A servo reads its output angle with a potentiometer, and this small piece turns the potentiometer's shaft with the output gear, without play and always in the same position. It goes into a 4.92 mm round socket, 2.2 mm deep, in the gear's underside; measured from the socket's floor, a hole of 1 mm diameter and 1.2 mm depth lies 1.7 mm off the axis, and the shaft, 3 mm across with two flats 2 mm apart, one of them facing the hole's side, ends 0.2 mm short of the floor. Only the sensor's friction loads it. It works near grease in a closed case, where its temperature lies between that of the air outside, up to 50 °C, and that of the motor's winding, up to 110 °C. 30,000 a year are needed.

Any play here becomes an error in the servo's position, so both fits are tight. The piece is 5 mm across in a 4.92 mm socket, and its slot is 1.92 mm wide on flats 2 mm apart. Acetal gives enough to take 0.08 mm on each, resists grease, bears about 90 °C for long and moulds cleanly at this size. The winding's 110 °C would be too much for it. The piece sits at the other end of the case from the motor and stays cooler than the winding, but whether it stays under 90 °C is still open: it must be measured in a servo that holds its lasting load in air of 50 °C. If it gets warmer, it must be moulded in PBT, which bears about 120 °C.

A friction fit alone could be pressed in at any angle. A peg 0.96 mm thick and 0.8 mm long, 1.7 mm off the axis, enters the gear's hole and sets the angle. It doesn't reach the bottom of the hole, so the face seats on the floor. The peg can't set the shaft, though: the two flats are alike, so the slot also takes the shaft half a turn out. Before the gear goes on, the shaft must be turned to the middle of its travel and the gear to its neutral position.

The height is 1.9 mm, so the piece lies 0.3 mm inside the socket and a gate mark on its outer face can't rub. The shaft reaches 1.7 mm into it. The round ends of the slot are 0.04 mm clear of the shaft, so only the flats grip.

The part in build123d (millimetres):

```python
"""Sensor coupling. Z = 0 is the face that seats on the socket's floor; +Z points out of the socket, and the peg points to -Z."""

from build123d import *

EDGE_R = 0.2
LEAD_IN = 0.3
PLASTIC_PRESS = 0.08
COUPLING_D = 5
COUPLING_H = 1.9
PEG_D = 1
PEG_R = 1.7
PEG_H = 0.8
PILOT_PLAY = 0.04
POT_SHAFT_D = 3
POT_FLATS = 2
UP = (Align.CENTER, Align.CENTER, Align.MIN)


def level(z):
    return Plane.XY.offset(z)


def discs(z, d, places):
    with BuildSketch(level(z)) as sketch:
        with Locations(*places):
            Circle(d / 2)
    return sketch.sketch


with BuildPart() as coupling:
    Cylinder(COUPLING_D / 2, COUPLING_H, align=UP)
    chamfer(coupling.edges().group_by(Axis.Z)[0], EDGE_R)
    with BuildSketch():
        Circle(POT_SHAFT_D / 2 + PILOT_PLAY)
        Rectangle(POT_SHAFT_D + 1, POT_FLATS - PLASTIC_PRESS, mode=Mode.INTERSECT)
    extrude(amount=COUPLING_H, mode=Mode.SUBTRACT)
    extrude(discs(0, PEG_D - PILOT_PLAY, [(0, PEG_R)]), -PEG_H)
    chamfer(coupling.edges().group_by(Axis.Z)[0], LEAD_IN)

result = coupling.part
```
